You are designing the latch that holds up a padlock's red signal until the owner clears it. Datum: the shackle's long leg, x = 0; z = 0 at the latch's underside.

The signal's tooth is 2.4 mm wide, reaches x = -11.45 and must rest at z = 1.2. The latch slides along x in a frame slot 2.6 mm wide and 1.4 mm high between x = -12.1 and -5.0. A 2.2 mm spring, seated at x = 6.3 and 3.75 mm long when fitted, pushes it towards the signal.

The 3 mm leg passes through it. When the owner lifts the leg, a lug reaching 2.5 mm from its axis stands between z = 1.45 and 2.85, and one full turn must release the tooth. When not lifted, the lug stays below z = -1.6 and must do nothing. The frame is at z = 2.85 above. Loads are a few newtons. Damp, 300,000 a year.

Forces are small and the latch must slide for years without care, so I mould it in acetal.

It is a bolt with an eye round the leg. The bolt is 2.4 mm wide and 1.2 mm thick, so its top is at the tooth's height. It ends at x = -11.9, which gives the tooth 0.45 mm to rest on. That bite is small.

The eye is 2.65 mm high and overlaps the lifted lug by 1.2 mm, while the lowered lug passes beneath it. Its near face is at x = 1.55, almost touching the leg. When the lug comes round to that side it pushes the face to 2.5, drawing the bolt back 0.95 mm, twice the bite. On the other side the eye is open to x = -4.0, so the leg and lug stay free as it moves. Sideways it is 5.5 mm wide, which clears the lug's circle. Walls are 1 mm, and the flat tail at x = 2.55 takes the spring.

The part in FreeCAD (millimetres):

```python
"""Catch."""

import FreeCAD as App
import Part
from FreeCAD import Vector

PLAY = 0.1  # a side, where cast and moulded pieces run
SPARE = 0.3  # room beyond the end of a stroke, a fin or a tang
SMALL_R = 0.3  # corners of punches and cores
ROD = 3
SPAN = 16
LEG_X = 7.5
UPPER_LUG_H = 1.4
LUG_R = 2.5
LIFT = 4.9
DIAL_W = 3.3
PITCH, MIDDLE_Z = 6.5, 16
DIAL_Z = [MIDDLE_Z + k * PITCH for k in (-1, 0, 1)]
SLEEVE_BORE_R = 2.75
SLEEVE_Z = [z - DIAL_W / 2 for z in DIAL_Z]
PLATE_T = 1
PLATE_Z = SLEEVE_Z[-1] + PITCH
UPPER_LUG_Z = PLATE_Z + PLATE_T + 2 * PLAY
TOOTH_X = 4.55
TOOTH_Z = 33.2
CATCH_T = 1.2
CATCH_W = 2.4
CATCH_BAR = 1
CATCH_BITE = 0.45
CATCH_Z, STOP_Z = TOOTH_Z - CATCH_T, UPPER_LUG_Z + UPPER_LUG_H + LIFT
EYE_R, EYE_FACE, EYE_H = SLEEVE_BORE_R, (ROD + PLAY) / 2, STOP_Z - 2 * PLAY - CATCH_Z
CATCH_TRAVEL = LUG_R - EYE_FACE + SPARE
EYE_BACK = EYE_R + CATCH_TRAVEL
CATCH_TAIL_X = LEG_X + EYE_FACE + CATCH_BAR


def rounded_box(x0, x1, width, height, radius):
    """A box from x0 to x1, centred on y, with its upright edges rounded."""
    box = Part.makeBox(x1 - x0, width, height, Vector(x0, -width / 2, 0))
    upright = [e for e in box.Edges if abs(e.tangentAt(e.FirstParameter).z) > 0.9]
    return box.makeFillet(radius, upright)


# A bolt with an eye round the long leg, which is the z axis
nose, tail, back = TOOTH_X - CATCH_BITE - SPAN, CATCH_TAIL_X - LEG_X, -EYE_BACK - CATCH_BAR
eye = rounded_box(-EYE_BACK, EYE_FACE, 2 * EYE_R, EYE_H, SMALL_R)
bolt = Part.makeBox(back - nose, CATCH_W, CATCH_T, Vector(nose, -CATCH_W / 2, 0))
frame = rounded_box(back, tail, 2 * (EYE_R + CATCH_BAR), EYE_H, 2 * SMALL_R)
result = frame.cut(eye).fuse(bolt).removeSplitter()
Part.show(result)
```
